- Side wall of an exoskeleton's backpack, between its back plate and two rear lids.
- Datum: the plate's front face, its middle, and hip height.
- Plate: 4 mm thick. Half width 101 mm at height −30, 122 from 100 to 237, 96 at 284.
- Lids: seat 27 mm behind the datum. Eight M3 screws from the front, at (±96, −24), (±116, 92), (±116, 184), (±93, 277).
- Two arms, 56 mm high, slide out at the sides at height 138, 16 to 24 mm deep. Pushed right in, their forward bends lie in the side wall and come within 4 mm of the datum.
- Battery: 172 × 112 mm, 1.5 kg, underside at −10; it needs support from below. Circuit boards sit above the arms. Both give off heat.
- Left, at height 205 and 14 deep: a snap-in switch, cut-out 19.5 × 13.2. Right, same place: a socket with an 8 mm thread.
- 100 a year, no mould money.

A hundred frames don't pay for a mould, and every side needs its own openings, so I print it in PA12 powder. The openings then cost nothing.

The wall is 2.5 mm and follows the plate's outline with 0.6 mm to spare, since printed nylon scatters. For the same reason the M3 holes are 3.8 mm. Their bosses, 15 mm across, start 4 mm in, so they land on the plate and the long screws clamp plate, frame and lid together.

The arms' openings are 58 mm high, 1 mm clear above and below, and run out to the rear edge. Only a strip 3 mm deep joins the wall there; it is weak alone, but the plate inside it and the screws steady it.

Three ribs rise from the bottom wall to 0.2 mm under the battery. The outer two take its weight. Only the bosses at ±96 hold the 2.5 mm bottom wall, and with the battery's 15 N on ribs at ±50 it would sag about 2 mm, and more as the nylon creeps. So these two ribs stand at ±80, beside the bosses, where the wall gives about 0.1 mm. The middle rib carries next to nothing; it backs the thin wall against the battery when something knocks it from below. Nine slots in each side, 12 × 2.4 mm, let air past battery and boards.

The part in build123d (millimetres):

```python
"""Pack frame."""

from build123d import *

ARM_Y = 138
ARM_H = 56
PACK_WALL = 2.5
BACK_T = 4
FRAME_H = 27
PACK_CORNERS = [(104, -33), (125, 100), (125, 238), (98, 287)]
PACK_BOSSES = [(s * x, y) for x, y in ((96, -24), (116, 92), (116, 184), (93, 277)) for s in (-1, 1)]
PACK_HOLE = 3.8  # the lids' M3 screws pass the frame with room for the scatter of two sintered pieces
BATTERY = (172, 112, 40)
BATTERY_Y = 46
SWITCH_AT = (205, 14)


def turned(profile):
    """A body of revolution about Z from (radius, z) points."""
    with BuildPart() as part:
        with BuildSketch(Plane.XZ):
            Polygon(*profile, align=None)
        revolve(axis=Axis.Z)
    return part.part


def plain(d, deep):
    return [(0, 0), (d / 2, 0), (d / 2, deep), (0, deep)]


def holes(form, mouths, into):
    """Cuts a hole of that form into the part being built at each mouth."""
    tool = turned(form)
    add([Plane(mouth, z_dir=into).location * tool for mouth in mouths], mode=Mode.SUBTRACT)


def on(points, z):
    return [(x, y, z) for x, y in points]


UP = (0, 0, 1)


def pack_outline(inset=0):
    with BuildSketch() as outline:
        Polygon(*PACK_CORNERS, *[(-x, y) for x, y in PACK_CORNERS[::-1]], align=None)
        if inset:
            offset(amount=-inset, kind=Kind.INTERSECTION)
        fillet(outline.vertices(), max(12 - inset, 6))
    return outline.sketch


side = PACK_CORNERS[1][0]
inside = pack_outline(PACK_WALL)
with BuildPart() as part:
    extrude(pack_outline(), amount=FRAME_H)
    extrude(inside, amount=BACK_T, mode=Mode.SUBTRACT)
    with BuildSketch():
        add(inside)
        with Locations(*PACK_BOSSES):
            Circle(7.5, mode=Mode.SUBTRACT)
        with Locations(*[(x, BATTERY_Y - BATTERY[1] / 2 - 0.2) for x in (-80, 0, 80)]):  # ribs under the battery; the outer two carry it, close to the bosses that hold the wall
            Rectangle(3, 30, align=(Align.CENTER, Align.MAX), mode=Mode.SUBTRACT)
    extrude(amount=FRAME_H, mode=Mode.SUBTRACT)
    holes(plain(PACK_HOLE, FRAME_H), on(PACK_BOSSES, 0), UP)
    with BuildSketch(Plane.YZ):
        with Locations((ARM_Y, 3)):  # way for the pelvic arms
            Rectangle(ARM_H + 2, FRAME_H, align=(Align.CENTER, Align.MIN))
        with Locations(*[(y, 15) for y in (14, 20, 26, 32, 38, 44, 221, 226, 231)]):
            SlotOverall(12, 2.4, rotation=90)
    extrude(amount=side + 1, both=True, mode=Mode.SUBTRACT)
    with Locations((-side, *SWITCH_AT)):
        Box(10, 19.5, 13.2, mode=Mode.SUBTRACT)
    holes(plain(8.5, 5), [(side, *SWITCH_AT)], (-1, 0, 0))  # charge socket

result = part.part
```
